- Five keys for a cross trainer's console, pressed by sweaty fingers during exercise.
- Datum: keypad centre, on the inner face of the 2.5 mm thick console shell. x runs toward the display. The console faces up, tilted 27° from level, so the keys' weight pulls them toward the board.
- Openings in the shell, each 10.6 mm along x with round ends: at x = 13, three at y = -28, 0 and 28, with lengths of 14.6, 20.6 and 14.6 mm; at x = -13, two at y = -28 and 28, 14.6 mm long.
- A push switch lies under the middle of each opening, its top 4.5 mm below the datum. It needs 0.25 mm of travel.
- The circuit board lies 9.5 mm below the datum.
- Screw posts, 6 mm across, stand at x = 0, y = -42 and 42.
- Keys must return by themselves and must not rest on the switches.
- 30,000 a year.

One silicone moulding replaces five loose keys and their springs. A mat 3 mm thick joins the keys and bends when one is pressed, then lifts it back. It also closes the openings from behind against sweat.

The mat is 42 x 76 mm. It reaches 3 mm past the outermost keys and still clears the screw posts.

Each key is 10 mm wide, 0.3 mm clear of its opening all round, and stands 1.5 mm above the shell so that a finger finds it. Under each key a 4 mm stem ends 0.5 mm above the switch. A press of 0.75 mm therefore works it, and a key at rest must stay clear of it.

Four feet, 4 mm across at the tip, reach down to the board. They hold the middle of the mat up against the shell without screws or glue.

The mat is 3 mm thick to carry its ends. In 1 mm silicone (E about 2 N/mm²) each end, with two keys, weighs about 2 g, centred 11 mm beyond the feet, and sags about 1 mm. That is more than the 0.5 mm gap, so the four outer keys would rest on their switches. At 3 mm an end weighs about 4 g, but the mat is 27 times as stiff, and the sag is about 0.1 mm. Between the feet, 30 mm apart, about 1 N still bends it by the 0.75 mm of a press.

CAD program (OpenSCAD, mm):

```openscad
// Keypad. The brief's datum lies at (-42, 0, 11.5) here; z points out of the console.

$fn = 96;

CONSOLE_WALL = 2.5;
FACE_Z = 14;
KEYS = [[-29, -28, 14], [-29, 0, 20], [-29, 28, 14], [-55, -28, 14], [-55, 28, 14]];  // x, y, width
BOARD_TOP = 2;
SWITCH_H = 5;
KEY_GAP = 0.5;
MAT_T = 3;  // stiff enough to carry the ends, which hang beyond the feet

CEILING = FACE_Z - CONSOLE_WALL;
KEYPAD_X = (KEYS[0][0] + KEYS[len(KEYS) - 1][0]) / 2;

// A round boss that hangs from root, d across at its tip, with 1 degree of draft.
module post(d, root, tip) {
    translate([0, 0, tip])
        cylinder(h = root - tip, r1 = d / 2, r2 = d / 2 + (root - tip) * tan(1));
}

// A key with round ends, width long in y at its base, with 2 degrees of draft.
module key(width, d = 10, h = CONSOLE_WALL + 1.5) {
    hull()
        for (side = [-1, 1])
            translate([0, side * (width - d) / 2, 0])
                cylinder(h = h, r1 = d / 2, r2 = d / 2 - h * tan(2));
}

union() {
    translate([KEYPAD_X, 0, CEILING - MAT_T])
        linear_extrude(height = MAT_T)
            offset(r = 3) offset(delta = -3)
                square([42, 76], center = true);

    for (k = KEYS)
        translate([k[0], k[1], 0]) {
            translate([0, 0, CEILING])
                key(k[2]);
            post(4, CEILING, BOARD_TOP + SWITCH_H + KEY_GAP);
        }

    for (x = [KEYPAD_X - 17, KEYPAD_X + 17])  // feet that stand on the board
        for (y = [-15, 15])
            translate([x, y, 0])
                post(4, CEILING, BOARD_TOP);
}
```
